Each support leg of a warehouse truck ends in a front guard plate, 6 mm thick, and needs a solid piece on top of the leg, over the load wheel, to take the guard's two upper M8 × 16 screws and the knocks that the guard receives. The leg's top is a 10 mm plate, 193 mm wide; measured from its front end, the leg's outer wall is cut away for the wheel, up to a 37 mm strip under that plate, as far back as 317 mm. The screws enter from the front, 12.5 mm above the leg's top face, at 25.5 and 89.5 mm from its outer edge, and nothing may stand higher than the guard's upper edge, 43 mm above the leg; 120 are needed a year.

The screws decide the thickness. In the leg's own 10 mm top, an M8 thread would have 1 mm of steel on each side; a 25 mm plate with the threads at mid-height leaves 8.5 mm. So I cut a block of 115 × 404 mm from 25 mm S355 by laser and weld it on the leg, flush with the front end.

At 404 mm it runs 87 mm past the end of the wheel opening, so it backs the leg's top along the whole length where the outer wall is only a strip. The two rear corners are rounded to 25 mm. The threads are blind, 14 mm deep; the screws reach 10 mm into them through the guard. The edges that a hand meets are chamfered before painting.

The model, in CadQuery:

```python
"""Fender.

y = 0 lies over the load wheel's axle, 174 mm behind the leg's front end, and +y points back;
x = 0 is the middle of the block's width, 57.5 mm from the leg's outer edge, and z = 0 is the leg's top face.
"""

import cadquery as cq

PITCH = {3: 0.5, 4: 0.7, 5: 0.8, 6: 1, 8: 1.25, 10: 1.5, 12: 1.75, 16: 2, 24: 1.5}
HALF = 550
TIP = -174
FENDER_IN, FENDER_END, FENDER_T = 435, 230, 25
GUARD_FENDER_SCREWS = (-32, 32)


def tapped(d, depth, origin):
    """Blind thread along +y, drilled three pitches deeper and ending in the drill's point."""
    drill = round(d - PITCH[d], 1)
    drilled = depth + 3 * PITCH[d]
    return (
        cq.Workplane("XY", origin=origin)
        .polyline([
            (0, 0),
            (d / 2, 0),
            (d / 2, depth),
            (drill / 2, depth),
            (drill / 2, drilled),
            (0, drilled + 0.3 * drill),
        ])
        .close()
        .revolve(360, (0, 0), (0, 1))
    )


w = (HALF - FENDER_IN) / 2
part = (
    cq.Workplane("XY", origin=(0, TIP, 0))
    .box(2 * w, FENDER_END - TIP, FENDER_T, centered=(True, False, False))
    .edges("|Z and >Y")
    .fillet(25)
)
for x in GUARD_FENDER_SCREWS:
    part = part.cut(tapped(8, 14, (x, TIP, FENDER_T / 2)))

result = part
```
